Sixteen supports carry a steel plate of 3.6 t at 180 °C inside a vacuum press. They have to keep its heat out of the case floor, which should stay near 50 °C.

From the floor's upper face, the plate's ground underside is 30 mm up. The floor gets a seat 3 mm deep for each support, cut to suit it with 0.4 mm of play. A beam 100 mm wide runs under the middle of each seat and takes the load. Heat shields leave a free circle of 110 mm round each support.

Pressing adds 814 kN, shared by all sixteen. With the plate's weight that makes 53 kN each, and every support has to take its share. The plate slides about 3 mm over the outer ones as it heats up.

They work at 100 Pa with traces of acetic acid, and can be reached only with the plate lifted out. Quantity: 960 a year.

Cordierite ceramic, C410, suits a support that is hot, squeezed and out of reach. At roughly 2 W/(m·K) each pad passes about 60 W (2 × 0.00785 m² × 130 K / 0.033 m), or 1 kW for all sixteen. Steel would pass some 25 times as much.

The pad is a plain disc, 100 mm in diameter, as wide as the beam below, so the load goes straight down into it. Its height of 33 mm is the 30 mm gap plus the 3 mm seat. Being round, it fits its seat in any position.

It is pressed, fired and then ground. The sixteen pads of a press are ground to one height as a set, because the stiff plate would bridge a low one and overload its neighbours.

Both rims have 1 mm chamfers, so that the sliding plate does not chip them. The remaining 98 mm face carries 53 kN at 7.0 MPa.

CAD program (build123d, mm):

```python
"""Insulating pad. Cordierite, ground to one height as a set.
Its underside is on z = 0, in the seat, 3 below the case floor's upper face."""

from build123d import *

Z = Vector(0, 0, 1)
WORK_Z = 950  # top of the hot plate, from the workshop's floor
PLATE_T = 60
PLATE_UNDER = WORK_Z - PLATE_T
FLOOR_TOP = 860
PAD_D = 100
PAD_SEAT = 3


def boss(d, length, places=((0, 0, 0),), along=Z, mode=Mode.ADD):
    with Locations(*(Plane(origin=Vector(p), z_dir=along) for p in places)):
        Cylinder(d / 2, length, align=(Align.CENTER, Align.CENTER, Align.MIN), mode=mode)


with BuildPart() as p:
    boss(PAD_D, PLATE_UNDER - FLOOR_TOP + PAD_SEAT)
    chamfer(p.edges().filter_by(GeomType.CIRCLE), 1)

result = p.part
```
